One finger, pressing with up to 10 N, unlatches a server's drive tray through this piece, which slides straight in by 1.4 mm. Take as datum the pad's centre line where it meets the crossbar: a steel plate 0.07 mm in front of it ends the stroke, the front panel's face is 10 mm forward, a wall stands 2.7 mm to the right, and the opening is 9.2 mm high; the panel offers two guide grooves, 2.2 mm wide and 11 mm apart over their floors, closed 8.3 mm forward. A latch pawl 2.4 mm high, centred 1.6 mm below, comes in from the right with a 1.4 mm round lobe on the centre line, 3.4 mm forward, that has to follow the stroke, while its hook arm, which reaches 10.2 mm forward, swings to 0.9 mm left of that line, and a coil spring 2.5 mm across, 2.1 mm above centre, returns the button and needs 8.4 mm of length from the plate.

Pad, slide and pawl drive fit in one PC-ABS V-0 injection moulding, with a side core for the pawl's room.

The pad is 5 x 8.4 mm and stands 2.3 mm in front of the panel, so it is still 0.9 mm proud when pressed. Its rear end stops 1.4 mm short of the steel plate, and that gap is the stroke.

Two ribs, 2 mm wide and 10.8 high overall, run in the grooves with 0.1 mm of play a side. The grooves' closed ends stop the button against its spring, so it can't come out at the front.

A blind bore of 2.7 mm takes the spring. Below it the right side is open over 2.6 mm of height for the pawl, with a notch 1.6 mm long for the 1.4 mm lobe. The notch pushes the lobe both ways, so the returning button also brings the pawl back.

CAD program (CadQuery, mm):

```python
"""Release button. About the middle of the pad, at the crossbar's front face."""

import cadquery as cq

DRAFT, PLAY = 0.5, 0.2
SHIELD_T = 0.07
BACK = -SHIELD_T
PAD_X, PAD_W, PAD_H, PAD_R, PAD_Y = -12.9, 5, 8.4, 1.8, -12.3
STROKE, GUIDE_W, GUIDE_H, GUIDE_Y, CHEEK = 1.4, 2, 10.8, -8.3, 1.1
BORE_D, BORE_Y, BORE_Z = 2.7, -8.5, 2.1
ROCKER = (-8.1, -1.3)
PAWL_T = 2.4
PAWL_Z = -1.6
LOBE = (-4.8, -2.1)
LOBE_D = 1.4

rear = BACK - STROKE
lobe_x, lobe_y = LOBE[0] + ROCKER[0] - PAD_X, LOBE[1] + ROCKER[1]

pad = cq.Sketch().rect(PAD_W, PAD_H).vertices().fillet(PAD_R)
button = (
    cq.Workplane("XZ", origin=(0, rear, 0))
    .placeSketch(pad)
    .extrude(rear - PAD_Y, taper=DRAFT)
    .faces("<Y")
    .edges()
    .fillet(0.4)
)

# The ribs, the spring's bore, and the room for the pawl with the notch for its lobe
ribs = (
    cq.Workplane("XZ", origin=(0, rear, 0))
    .rect(GUIDE_W, GUIDE_H)
    .extrude(rear - GUIDE_Y, taper=DRAFT)
)
bore = (
    cq.Workplane("ZX", origin=(0, BORE_Y, BORE_Z))
    .circle(BORE_D / 2)
    .extrude(rear - BORE_Y, taper=-DRAFT)
)
notch = (lobe_y - (LOBE_D + PLAY) / 2, lobe_y + (LOBE_D + PLAY) / 2)
cheek_x = CHEEK - PAD_W / 2
step_x = lobe_x + LOBE_D / 2 - PLAY
room = (
    cq.Workplane("XY", origin=(0, 0, PAWL_Z))
    .polyline(
        [
            (cheek_x, PAD_Y + CHEEK),
            (PAD_W, PAD_Y + CHEEK),
            (PAD_W, BACK),
            (step_x, BACK),
            (step_x, notch[1]),
            (cheek_x, notch[1]),
            (cheek_x, notch[0]),
            (step_x, notch[0]),
            (step_x, notch[0] - CHEEK),
            (cheek_x, notch[0] - CHEEK),
        ]
    )
    .close()
    .extrude((PAWL_T + PLAY) / 2, both=True)
)

result = button.union(ribs).cut(bore).cut(room)
```
